Design the shaft on which a floor jack's lifting arm is hung between two frame plates. Measure from the middle of the jack.

- The plates, with collars welded inside them, have 16 mm holes from 30 to 39 mm on each side.
- Between them, a tube of 16 mm bore lies over the shaft; the arm turns on that tube, not on the shaft.
- Outside each plate sits a loose bush of 12.2 mm bore, 4.5 mm long, then a thin M12 nut, 6 mm high. The nuts must clamp the bushes hard on the plates.

The arm presses on the tube with up to 29 kN a side. The shaft itself doesn't turn. It lives in damp garages. Quantity is 100,000 a year.

The shaft is most exposed where the tube ends and the collar begins. The plate and collar hold it at about 34.5 mm from the middle, 4.5 mm beyond that face. So it bends under 29 kN × 4.5 mm = 131 Nm, or 340 MPa in a 15.8 mm section. Mild steel would yield; 42CrMo4 carries it.

The 15.8 mm body gives 0.2 mm of play in the holes. It stops at 38.5 mm, half a millimetre inside the plate's outer face, so the nut's force goes through the bush into the plate and not into the shaft's shoulder.

Each M12 end starts with a relief, 9.6 mm in diameter and 3 mm wide, where the thread can run out. The relief ends at 41.5 mm, before the nut begins at 43.5 mm. The tip at 51 mm leaves 1.5 mm beyond the nut.

It is turned from bar, ground on the body and zinc plated. Both ends are alike, so it can't go in the wrong way round.

The part in CadQuery (millimetres):

```python
"""Arm shaft."""

import cadquery as cq

INSIDE = 35
PLATE_T = 4
OUTSIDE = INSIDE + PLATE_T
SHAFT_D = 16
SHAFT_THREAD = 12
SHAFT_END = OUTSIDE - 0.5
ARM_TIP = 51
PLAY = 0.2


def mirrored(half):
    """A round piece that is alike at both ends, from its corners above z = 0."""
    return [(r, -z) for r, z in half[::-1]] + half


def thread_end(d, start, tip, relief):
    """The corners of a threaded end beyond a shoulder, with a relief (diameter, width) and a chamfer."""
    return [(relief[0] / 2, start), (relief[0] / 2, start + relief[1]), (d / 2, start + relief[1]), (d / 2, tip - d / 10), (0.4 * d, tip), (0, tip)]


SHAFT_RELIEF = (9.6, 3)
JOURNAL = [((SHAFT_D - PLAY) / 2, SHAFT_END - 0.5), ((SHAFT_D - PLAY) / 2 - 0.5, SHAFT_END)]
corners = mirrored([*JOURNAL, *thread_end(SHAFT_THREAD, SHAFT_END, ARM_TIP, SHAFT_RELIEF)])

result = (
    cq.Workplane("XZ")
    .polyline(corners)
    .close()
    .revolve(360, (0, 0, 0), (0, 1, 0))
)
```
